Two air cylinders lift and press the polishing head. Each hangs by its top end from a fixed iron arm, and this piece joins the two.

Datum: the cylinder's axis and its top face. That face is 75 x 75 mm and has four M8 threads, 14 mm deep, on a 56 mm square. The arm's underside is 25 mm above it. The arm is 42 mm thick and has a 13.5 mm hole on the axis. A round distance piece, 55 mm across with the same hole, will be cut to fill whatever height you leave under the arm.

At 6 bar the 63 mm cylinder pushes up with 1.9 kN or pulls down with 1.7 kN, many times a shift. Spray and dust are about. Make 60 a year.

The arm offers one hole on the axis and the cylinder offers four around it, so a square plate with five holes changes one pattern into the other. I match the cylinder's 75 mm square, with 8 mm corners, and cut it by laser from S235.

A single M12 bolt comes down through the arm into a thread in the middle. Four M8 screws go through 8.5 mm holes into the cylinder. Their heads clear the 55 mm distance piece by over 5 mm.

The centre thread decides the thickness. At 15 mm it holds M12 over more than one diameter. Bending would need far less: 1.7 kN across the 56 mm between screws gives about 10 MPa at the hole.

That leaves 10 mm for the distance piece, just more than the 8 mm screw heads. Zinc plating keeps the rust off.

The part in OpenSCAD (millimetres):

```openscad
// Cylinder flange.

$fn = 96;

CYLINDER_SIDE = 75;
TIE_RODS = 56;
CYLINDER_FLANGE_T = 15;

function square_places(side) = [for (a = [-1, 1], b = [-1, 1]) [a * side / 2, b * side / 2]];

module rounded_square(side, r) {
    offset(r) square(side - 2 * r, center = true);
}

// Round holes in the sketch.
module holes(diameter, places) {
    for (p = places) translate(p) circle(d = diameter);
}

linear_extrude(CYLINDER_FLANGE_T)
    difference() {
        rounded_square(CYLINDER_SIDE, 8);
        holes(12, [[0, 0]]);
        holes(8.5, square_places(TIE_RODS));
    }
```
